- Throttles the air that leaves a cylinder's end cushion. A fitter sets it with a screwdriver from outside.
- All depths are from the cap's outer face, along one bore:
  - a retaining ring, 3.1 bore, from 0 to 2.5
  - plain bore 4.0, from 4.7 to 8.6
  - M3 x 0.5 thread, from 8.6 to 13.6
  - clearance 2.5 down to 15.1, where a 1.6 hole begins; its edge is the seat
- It must shut fully, open fully, and never come out past the ring.
- A 2.2 x 1 O-ring seals it in the plain bore at every setting, and its friction keeps the setting.
- Air at 8 bar pushes outward with about 10 N on the 4 mm bore, and more during cushioning.
- -10 to +80 °C.
- Yearly need: 16,000.

Everything lies on one axis, so it is turned from bar. Brass C360 cuts cleanly at these diameters. Only the screwdriver slot, 1 mm wide and 0.8 deep, is milled.

The tip tapers from 1.8 to 0.8 mm diameter over 2 mm. From flush, it shuts after 1.3 mm inward. At 0.5 mm outward the tip stands 0.2 mm clear of the seat. The whole range is 1.8 mm, or 3.6 turns, which is fine enough to set by feel.

The head is 3.0 mm and passes through the ring. Behind it the body grows to 3.9 mm, and this shoulder meets the ring after 0.5 mm of opening, while the thread still holds and the O-ring is still in its bore. The O-ring's groove is 2.4 mm in diameter and 1.4 wide, which squeezes the 1 mm cord by 0.2 mm. The M3 thread is 3.2 mm long, with a relief before it.

CAD program (CadQuery, mm):

```python
"""Cushion needle."""

import cadquery as cq

M3 = 3
NEEDLE_BORE = 4
NEEDLE_SEAT_DEPTH = 15.1
NEEDLE_HEAD_D = 3
NEEDLE_SLOT = 1
NEEDLE_SLOT_DEPTH = 0.8
COLLAR_LENGTH = 2.5
NEEDLE_OPENS = 0.5
NEEDLE_SHUTS = 1.3
NEEDLE_GROOVE_Z, NEEDLE_GROOVE, NEEDLE_GROOVE_D, NEEDLE_THREAD = -5.7, 1.4, 2.4, (-8.2, -11.4)
NEEDLE_SHOULDER, NEEDLE_SEALS_AT = -COLLAR_LENGTH - NEEDLE_OPENS, NEEDLE_SHUTS - NEEDLE_SEAT_DEPTH
NEEDLE = [(NEEDLE_HEAD_D / 2, 0), (NEEDLE_HEAD_D / 2, NEEDLE_SHOULDER), (1.95, NEEDLE_SHOULDER), (1.95, -6.7), (1.8, -7), (1.1, -7), (1.1, NEEDLE_THREAD[0]),
          (M3 / 2, NEEDLE_THREAD[0]), (M3 / 2, NEEDLE_THREAD[1] + 0.4), (1.1, NEEDLE_THREAD[1]), (0.9, NEEDLE_THREAD[1]),
          (0.9, NEEDLE_SEALS_AT + 0.4), (0.4, NEEDLE_SEALS_AT - 1.6)]  # (radius, z): head, body, relief, thread, stem, taper


def turned_z(corners):
    """A body of revolution about z from (radius, z) corners."""
    return cq.Workplane("XZ").polyline(corners).close().revolve(360, (0, 0, 0), (0, 1, 0))


groove = (
    cq.Workplane("XY", origin=(0, 0, NEEDLE_GROOVE_Z))
    .circle(NEEDLE_BORE)
    .circle(NEEDLE_GROOVE_D / 2)
    .extrude(NEEDLE_GROOVE / 2, both=True)
)
slot = cq.Workplane("XY").rect(NEEDLE_BORE, NEEDLE_SLOT).extrude(-NEEDLE_SLOT_DEPTH)

needle = turned_z([(0, 0), *NEEDLE, (0, NEEDLE[-1][1])]).cut(groove).cut(slot)

result = needle
```
